This part hangs a 94 N ball launcher on its table clamp. Datum H is the clamp's hinge axis, at the machine's middle plane; "behind" means away from the table.

- The clamp's bracket is 86 mm wide and turns about H on two 6 mm pins, put in from the sides, with 10 x 1.8 mm heads and E-clips 9.5 mm from them, inside its 3 mm ears. Its back lies 5.5 mm behind H at most, 4 mm below it; from there it leans in to 4.8 mm at its foot, 45 mm down, and to 5 mm at the tips of the ears, 9 mm above H.
- Stop the bracket when level and when flipped up by 90°.
- The chassis has an upright flange 10 mm behind H, with M4 clearance holes 22 mm to each side, 170 and 192 mm below H.
- The box's floor offers M4 screws from below, 38 mm to each side and 4.5 mm behind H; their seats lie 274 mm below H.
- The box's front wall ends 12 mm below H, and has an opening down to 128 mm below H, 85 mm wide at its foot and 87.4 mm at its top. The wall leaves room up to 4.8 mm ahead of H at the opening's foot, and 3.3 mm at the floor.
- The machine's weight acts 100 mm behind H.
- 4,000 a year; the upper part is visible.

The weight turns about the hinge with 94 N x 0.1 m = 9.4 N m. Two stops, about 43 mm below the hinge, take this up with 220 N together. The moment then runs down to the chassis screws, which calls for a stiff, upright channel.

One die casting in A380 joins lugs, stops, channel and screw bosses. The channel has walls of 3 to 4 mm and is about 14.5 mm deep; its section modulus of some 370 mm³ keeps the stress near 25 MPa. Below the opening it becomes a shallower tray, 12.5 mm deep, with two pockets and a rib between them.

The lugs stand outside the bracket, and each has a pocket that sinks the pin's head. The back wall ends just under the hinge, where its edge stops the flipped clamp.

The back is flat, so the die parts there, with a slide for each lug. Pin holes and M4 threads are cut in a jig afterwards, then the part is powder-coated with all these holes plugged: a coat of only 0.06 mm would narrow the 6.1 mm pin holes to less than the pins' 6 mm.

The part in FreeCAD (millimetres):

```python
"""Clamp mount. Datum H lies at Y = -196, Z = 282; Y points behind, and Z up."""

import math
import FreeCAD as App
import Part
from FreeCAD import Vector

DRAFT = 1
BOX_H = 270
BOX_FRONT = -205
BOX_WALL = 3
BOX_DRAFT = 0.6
RECESS_W, RECESS_Z, RECESS_Y = 87, 154, -189
FOOT_Z = 8
MOUNT_FOOT_SCREWS = [(-38, -191.5), (38, -191.5)]
HINGE_PIN_D = 6
HINGE_GRIP = 9.5
CLAMP_Y, CLAMP_Z = -196, 282  # its hinge
LUG_X, LUG_R, EAR_HALF = 60, 9, 5.5
DIE_DRAFT = 1.5
BRACKET_W = 86
BRACKET_BACK = -190.5
BRACKET_Z = 237
CLAMP_PIN_X = BRACKET_W / 2 - 3.2 + HINGE_GRIP
TABLE_Z = 275
DISC_PAD_T = 3
MOUNT_SCREWS, MOUNT_DEPTH, MOUNT_BOSS = [(x, z) for x in (-22, 22) for z in (90, 112)], 12.5, 8
X, Y, Z = Vector(1, 0, 0), Vector(0, 1, 0), Vector(0, 0, 1)


def lean(length, angle=DRAFT):
    return length * math.tan(math.radians(angle))


def peg(at, way, d, length, draft=0):
    """A round body, d across at its foot, that narrows by the draft."""
    if draft:
        return Part.makeCone(d / 2, d / 2 - lean(length, draft), length, Vector(*at), way)
    return Part.makeCylinder(d / 2, length, Vector(*at), way)


def block(y, x0, x1, z0, z1, height, draft=DRAFT):
    """A block that stands on the plane at y, rises to the front and narrows by the draft."""
    e = lean(height, draft)
    return Part.makeWedge(x0 + e, y - height, z0 + e, z0, x0,
                          x1 - e, y, z1 - e, z1, x1)


def box_inset(z):
    """How far the front and back walls have drawn in at that height."""
    return lean(BOX_H - z, BOX_DRAFT)


def lug_outline(x, inset):
    """The lug's section at x, with its two upper corners rounded."""
    y0, y1 = CLAMP_Y - LUG_R + inset, CLAMP_Y + LUG_R - inset
    z0, z1 = BOX_H + 0.1 + inset, CLAMP_Z + LUG_R + 0.1 - inset
    r = 6 - inset
    c = r * (1 - math.sqrt(0.5))
    a, b = Vector(x, y0, z0), Vector(x, y1, z0)
    p1, p2 = Vector(x, y1, z1 - r), Vector(x, y1 - r, z1)
    p3, p4 = Vector(x, y0 + r, z1), Vector(x, y0, z1 - r)
    return Part.Wire([
        Part.LineSegment(a, b).toShape(),
        Part.LineSegment(b, p1).toShape(),
        Part.Arc(p1, Vector(x, y1 - c, z1 - c), p2).toShape(),
        Part.LineSegment(p2, p3).toShape(),
        Part.Arc(p3, Vector(x, y0 + c, z1 - c), p4).toShape(),
        Part.LineSegment(p4, a).toShape(),
    ])


def slot_outline(x, grow):
    """The pocket's upright slot at x."""
    r, half = 11.6 / 2 + grow, (14.6 - 11.6) / 2
    low, high = CLAMP_Z - 1.5 - half, CLAMP_Z - 1.5 + half
    p1, p2 = Vector(x, CLAMP_Y + r, low), Vector(x, CLAMP_Y + r, high)
    p3, p4 = Vector(x, CLAMP_Y - r, high), Vector(x, CLAMP_Y - r, low)
    return Part.Wire([
        Part.LineSegment(p1, p2).toShape(),
        Part.Arc(p2, Vector(x, CLAMP_Y, high + r), p3).toShape(),
        Part.LineSegment(p3, p4).toShape(),
        Part.Arc(p4, Vector(x, CLAMP_Y, low - r), p1).toShape(),
    ])


def lug_pocket(side):
    """The pin's head lies sunk in the lug."""
    return Part.makeLoft([slot_outline(side * CLAMP_PIN_X, 0),
                          slot_outline(side * (CLAMP_PIN_X + LUG_X), lean(LUG_X, 2.5))], True, True)


def mount_recess():
    """The room between the mount's walls and lugs; the wall under it stops the clamp when it stands upright."""
    half, back = RECESS_W / 2, RECESS_Y + BOX_WALL
    inner = half - 0.2 - lean(BOX_WALL, DIE_DRAFT)
    return [
        block(back - BOX_WALL, 0.2 - half, half - 0.2, RECESS_Z, BOX_H + 40, 25, -DIE_DRAFT),
        block(back, -inner, inner, CLAMP_Z - EAR_HALF + 0.3, BOX_H + 40, BOX_WALL, -DIE_DRAFT),
    ]


def mount_casting():
    """The robot hangs on this channel: it lines the recess, carries the clamp's two lugs, and runs down past the chassis to the floor."""
    half, back = RECESS_W / 2, RECESS_Y + BOX_WALL
    wide, deep = half + BOX_WALL + 0.6, RECESS_Y - BOX_FRONT - box_inset(RECESS_Z) - 0.3
    mount = block(back, -wide, wide, RECESS_Z - 4, BOX_H + 1, deep).multiFuse([
        block(back, -wide, wide, FOOT_Z, RECESS_Z, MOUNT_DEPTH),
        block(back, -half, half, BOX_H, CLAMP_Z - 4, BOX_WALL),
    ]).removeSplitter()
    # two pockets, with a rib between them
    mount = mount.cut([
        block(back - BOX_WALL, *sorted((side * 1.7, side * (half - 0.2))), FOOT_Z + 3.4, RECESS_Z - 3.4, deep, -3)
        for side in (-1, 1)
    ])
    lugs = [
        Part.makeLoft([lug_outline(side * (half - 1), 0),
                       lug_outline(side * LUG_X, lean(LUG_X - half + 1))], True, True)
        for side in (-1, 1)
    ]
    mount = mount.multiFuse(lugs).removeSplitter()
    mount = mount.cut(mount_recess() + [lug_pocket(-1), lug_pocket(1)]).removeSplitter()

    details = []
    for x0, x1 in ((-half - 1, -30), (30, half + 1)):  # the bracket's stops
        height = RECESS_Y + BOX_WALL - 1 - BRACKET_BACK + lean(TABLE_Z + DISC_PAD_T - BRACKET_Z - 3.5)
        details.append(block(back - 1, x0, x1, BRACKET_Z + 1, BRACKET_Z + 3.5, height, 3))
    for x, z in MOUNT_SCREWS:
        details.append(peg((x, RECESS_Y + 1, z), -Y, MOUNT_BOSS + 0.5, 5, 3))
    for x, _ in MOUNT_FOOT_SCREWS:
        x0, x1 = sorted((x - math.copysign(4.5, x), math.copysign(half + 1, x)))
        details.append(block(back - 2, x0, x1, FOOT_Z + 2, FOOT_Z + 7, 8, 3))
    return mount.multiFuse(details).removeSplitter()


mount = mount_casting()
holes = [peg((-LUG_X, CLAMP_Y, CLAMP_Z), X, HINGE_PIN_D + 0.1, 2 * LUG_X)]
# tapped M4
holes += [peg((x, RECESS_Y + BOX_WALL, z), -Y, 4, 8) for x, z in MOUNT_SCREWS]
holes += [peg((x, y, FOOT_Z), Z, 4, 8) for x, y in MOUNT_FOOT_SCREWS]

result = mount.cut(holes).removeSplitter()
Part.show(result)
```
